A 1.7 kg outdoor box hangs on four of these pieces, 80,000 a year. Each is held at one screw point on the box's flat back by a 4.2 mm screw, and must turn about it: inward for transport, outward for mounting. Measured outward from that point, hinges and padlock eye reach 35.5 mm, and the installer must drive a 6 mm wall screw past them from the front. The box should sit close to the wall. A hand's 100 N on the open door, 289 mm out from the wall, pulls each of the two upper pieces off the wall with about 115 N, as the lower two, on which the box tilts, sit only 126 mm below. The place is wet for decades.

The wall hole goes 44 mm from the box screw, 8.5 mm beyond the farthest obstacle, which leaves room for the screw head and driver. It is 6.5 mm wide for the 6 mm screw.

A flat strap does the job, so it is stamped from quarter-hard 304 strip: no bends, one thickness, and no plating to wear off when it turns. It is 22 mm wide with round ends, so it turns without a projecting corner.

At 3 mm, the strap hides the countersunk head on its wall side, where the 8.4 mm countersink is, and the box stands only 3 mm off the wall. Bending at either hole is at most 115 × 44 = 5060 N·mm. On a section modulus of about 23 mm³ this gives about 220 MPa, some 7% over the 205 MPa at which soft 304 yields. So the strip is quarter-hard 304, which yields at 515 MPa or more, 2.3 times that stress; with no bends to form, the strap can be stamped from it at the same 3 mm.

The part in OpenSCAD (millimetres):

```openscad
// Wall lug, stamped from quarter-hard 304 strip; soft 304 would yield.
// Z = 0 lies on the box's back.

$fn = 96;

WALL_LUG_L = 44;
WALL_LUG_W = 22;
WALL_LUG_T = 3;
WALL_HOLE = 6.5;
SUNK_D = 8.4;
SUNK_HOLE = 4.6;
eps = 0.01;

module strap() {
    linear_extrude(WALL_LUG_T)
        hull()
            for (x = [0, WALL_LUG_L])
                translate([x, 0])
                    circle(d = WALL_LUG_W);
}

module through_hole(d) {
    translate([0, 0, -eps])
        cylinder(d = d, h = WALL_LUG_T + 2 * eps);
}

// 90 degree countersink, open at the top face
module countersunk_hole(d, sunk_d) {
    depth = (sunk_d - d) / 2;
    through_hole(d);
    translate([0, 0, WALL_LUG_T - depth])
        cylinder(r1 = d / 2, r2 = sunk_d / 2 + eps, h = depth + eps);
}

difference() {
    strap();
    translate([WALL_LUG_L, 0, 0])
        through_hole(WALL_HOLE);
    countersunk_hole(SUNK_HOLE, SUNK_D);
}
```
